Design the carrier for a scrubber's control board, which stands upright behind a service door at the front. 300 a year.

Datum: floor under the drive axle, x right, y forward, z up. The board, 170 × 100, faces forward, centred at x=0, z=350. Its four M3 standoffs are 120 × 90 apart and start from y=335. A splash cover over it takes M4 screws at x=±173, z=310 and 390.

Cables come from behind through 32 mm grommets, which need 36 mm holes, at x=±135, z=350 and at x=−105, z=254. The chassis plate's top is at z=215, with captive M6 nuts at x=±110 and ±160, y=350. Contactors behind reach y=328, a shelf above is at z=430, and wiring passes round both ends at x=±190. Expect damp air and the shaking of a moving machine.

The board and its cover weigh little, so the carrier is an L of 4 mm aluminium 5052, laser cut, bent once with a 5 mm inner radius, and anodised against the damp.

The thickness is chosen for the threads. M3 and M4 screws hold directly in tapped holes, with about eight and nearly six turns, so no loose nuts need holding behind the plate, out of reach from the service door.

The contactors leave only 3 mm behind the plate, so the foot turns forward. It reaches y=363 and takes four M6 screws in 6.6 holes, spread over 320 mm, which steadies the tall plate when the machine shakes.

The plate is 364 wide, 8 short of the wiring at each end, and its top at z=425 stays 5 under the shelf. The three 36 mm holes take the grommets: two beside the board, under the splash cover, and one below it.

The model, in CadQuery:

```python
"""Electrics plate."""

import cadquery as cq

CLEAR = {3: 3.4, 4: 4.5, 5: 5.5, 6: 6.6, 8: 9}  # ISO 273 clearance holes
FOOT_Z = 215
PLATE = 4  # sheet thickness

SHELF_Z = 430
PANEL_Y = 335
PANEL_HALF = 182
BOARD_Z = 350
BOARD_HOLES = (120, 90)
COVER_HOLES = (346, 80)
ENTRY_X = 135
GROMMET_HOLE = 36
BEND = 5  # inside bend radius

PANEL_FEET = [(x, PANEL_Y + 15) for x in (-160, -110, 110, 160)]
BOARD_FACE = cq.Plane(origin=(0, PANEL_Y, BOARD_Z), xDir=(-1, 0, 0), normal=(0, 1, 0))
ENTRIES = [(ENTRY_X, 0), (-ENTRY_X, 0)]
LOW_ENTRY = (105, -96)

plate = (
    cq.Workplane("YZ")
    .moveTo(PANEL_Y - PLATE, SHELF_Z - 5)
    .lineTo(PANEL_Y - PLATE, FOOT_Z + PLATE + BEND)
    .tangentArcPoint((PANEL_Y + BEND, FOOT_Z), relative=False)
    .lineTo(PANEL_Y + 28, FOOT_Z)
    .lineTo(PANEL_Y + 28, FOOT_Z + PLATE)
    .lineTo(PANEL_Y + BEND, FOOT_Z + PLATE)
    .tangentArcPoint((PANEL_Y, FOOT_Z + PLATE + BEND), relative=False)
    .lineTo(PANEL_Y, SHELF_Z - 5)
    .close()
    .extrude(PANEL_HALF, both=True)
)

plate = (
    plate.copyWorkplane(cq.Workplane("XY", origin=(0, 0, FOOT_Z + PLATE)))
    .pushPoints(PANEL_FEET)
    .hole(CLEAR[6], PLATE)
)

plate = (
    plate.copyWorkplane(cq.Workplane(BOARD_FACE))
    .pushPoints(ENTRIES + [LOW_ENTRY])
    .hole(GROMMET_HOLE, PLATE)
    .rarray(*BOARD_HOLES, 2, 2)
    .hole(3, PLATE)
    .rarray(*COVER_HOLES, 2, 2)
    .hole(4, PLATE)
)

result = plate
```
